A cargo drone's rectangular frame needs a member along each side, 388 mm between the shoulders of two corner fittings, whose 45 by 76.75 mm spigots enter its ends by 40 mm and are glued and screwed there (M4 from outside, 9 and 31 mm from the end and 24 mm above and below the axis; M5 from below, 20 mm from the end and 18.5 mm either side of centre). Measured from its middle, a bracket bolts to the outer face with M6 at 31.75 mm either way, 31 mm above and 32 mm below the axis, driven from inside the frame; a socket's leads enter that face through a 58 by 26 mm opening 8 mm below the axis and run on to the corners; and a battery bay hangs on top by M4 screws at 0 and 145 mm either way, 15.1 mm inboard of centre. It bears 910 N m of upward bending near the bracket, outdoors, and 200 are needed a year.

Leads have to run along this member and the spigots have to enter it, so a closed tube does both jobs. I take 6061-T6 box tube, 50.8 by 82.55 by 2.5 mm, which leaves 0.4 mm a side round the spigots for epoxy. It is sawn to length, and only the window and holes are machined.

The weakest section passes through the bracket's bolt holes. There 910 N m gives 73 MPa, far below the alloy's yield of about 240. The lead window lies near the neutral axis, where it costs little strength.

The bracket's screws are driven from inside the frame, so each 6.6 mm hole in the outer wall has an 11.5 mm hole opposite it, through which the M6 button head passes. A 2.5 mm wall holds fewer than four M4 threads, so the top wall has three 6 mm holes for rivet nuts, countersunk so that the nuts lie flush under the bay's flange.

CAD program (build123d, mm):

```python
"""Side beam. Along x, its outer face toward -y."""

from typing import NamedTuple
from build123d import *

ROOT_X, ROOT_Y = 232, 294  # from the frame's centre to the middle of each root face, where an arm bolts to a corner fitting
BEAM_W, BEAM_H, BEAM_WALL = 50.8, 82.55, 2.5
BEAM_INSET, BEAM_END = 25, 100  # a beam's outer face and its end, from the root face's centre
FRAME_X = ROOT_X - BEAM_INSET
SIDE_BEAM_L = 2 * (ROOT_Y - BEAM_END)
SPIGOT_L = 40
SPIGOT_WALL = 8
SPIGOT_PLAY = 0.4  # a side, for the scatter of the tube's bore; epoxy fills it
SPIGOT_W, SPIGOT_H = (size - 2 * (BEAM_WALL + SPIGOT_PLAY) for size in (BEAM_W, BEAM_H))
BEAM_SCREWS = [(along, z) for along in (9, 31) for z in (-24, 24)]  # from the beam's end
SOLE_SCREW_AT, SOLE_SCREW_Y = SPIGOT_L / 2, (SPIGOT_W - SPIGOT_WALL) / 2
LEAD_WINDOW = (58, 26, 6)
BAY_W = 299
BAY_FLANGE = 24
BAY_SCREWS_Y = (-145, 0, 145)
POST_W = 25.4
LOAD_BEAM_W = 38.1
POST_Y = (LOAD_BEAM_W + POST_W) / 2
SOCKET_DROP = 8
PAD_BEAM_Z = (31, -32)
PITCH = {3: 0.5, 4: 0.7, 5: 0.8, 6: 1, 8: 1.25, 10: 1.5, 12: 1.75}
CLEARANCE = {3: 3.4, 4: 4.5, 5: 5.5, 6: 6.6, 8: 9, 10: 11, 12: 13}
RIVET_NUT = {4: (6, 8.5), 5: (7, 9.5)}
RIVET_NUT_HEAD = 0.5
ACCESS_D = 11.5
UP, DOWN = (0, 0, 1), (0, 0, -1)
STANDING = (Align.CENTER, Align.CENTER, Align.MIN)
HANGING = (Align.CENTER, Align.CENTER, Align.MAX)
SIDES = (-1, 1)


class Bore(NamedTuple):
    """A hole from its mouth along a way. kind: drill, ream, tap (through) or blind tap. lead: a chamfer at both ends. sink: one at the mouth."""
    at: tuple
    way: tuple
    d: float
    depth: float
    kind: str = "drill"
    lead: float = 0
    sink: float = 0


def bores(table):
    """Cuts the holes; a blind tapped one is drilled three pitches deeper than its thread."""
    for hole in table:
        with Locations(Plane(hole.at, z_dir=hole.way)):
            Cylinder(hole.d / 2, hole.depth, align=STANDING, mode=Mode.SUBTRACT)
            if chamfered := hole.lead or hole.sink:
                Cone(hole.d / 2 + chamfered, hole.d / 2, chamfered, align=STANDING, mode=Mode.SUBTRACT)
            if hole.lead:
                with Locations((0, 0, hole.depth)):
                    Cone(hole.d / 2, hole.d / 2 + hole.lead, hole.lead, align=HANGING, mode=Mode.SUBTRACT)
            if hole.kind == "blind tap":
                Cylinder(round(hole.d - PITCH[hole.d], 1) / 2, hole.depth + 3 * PITCH[hole.d], align=STANDING, mode=Mode.SUBTRACT)


def rivet_nut_hole(at, way, thread, wall):
    return Bore(at, way, RIVET_NUT[thread][0], wall, sink=RIVET_NUT_HEAD)


def beam_end_holes(length):
    face = [Bore((s * (length / 2 - along), -BEAM_W / 2, z), (0, 1, 0), CLEARANCE[4], BEAM_WALL) for s in SIDES for along, z in BEAM_SCREWS]
    sole = [Bore((s * (length / 2 - SOLE_SCREW_AT), t * SOLE_SCREW_Y, -BEAM_H / 2), UP, CLEARANCE[5], BEAM_WALL) for s in SIDES for t in SIDES]
    return face + sole


BAY_SCREW_X = BAY_W / 2 + BAY_FLANGE - 7
SIDE_BEAM_NUTS = [rivet_nut_hole((x, FRAME_X - BEAM_W / 2 - BAY_SCREW_X, BEAM_H / 2), DOWN, 4, BEAM_WALL) for x in BAY_SCREWS_Y]
SIDE_BEAM_HOLES = [*beam_end_holes(SIDE_BEAM_L), *SIDE_BEAM_NUTS,
                   *(Bore((s * POST_Y, -t * BEAM_W / 2, z), (0, t, 0), d, BEAM_WALL) for s in SIDES for z in PAD_BEAM_Z for t, d in ((1, CLEARANCE[6]), (-1, ACCESS_D)))]


def box_tube(length, wide, high, wall):
    with BuildPart() as tube:
        with BuildSketch(Plane.YZ):
            Rectangle(wide, high)
            Rectangle(wide - 2 * wall, high - 2 * wall, mode=Mode.SUBTRACT)
        extrude(amount=length / 2, both=True)
    return tube.part


with BuildPart() as beam:
    add(box_tube(SIDE_BEAM_L, BEAM_W, BEAM_H, BEAM_WALL))
    with BuildSketch(Plane.XZ), Locations((0, -SOCKET_DROP)):
        RectangleRounded(*LEAD_WINDOW)
    extrude(amount=BEAM_W, mode=Mode.SUBTRACT)
    bores(SIDE_BEAM_HOLES)

result = beam.part
```
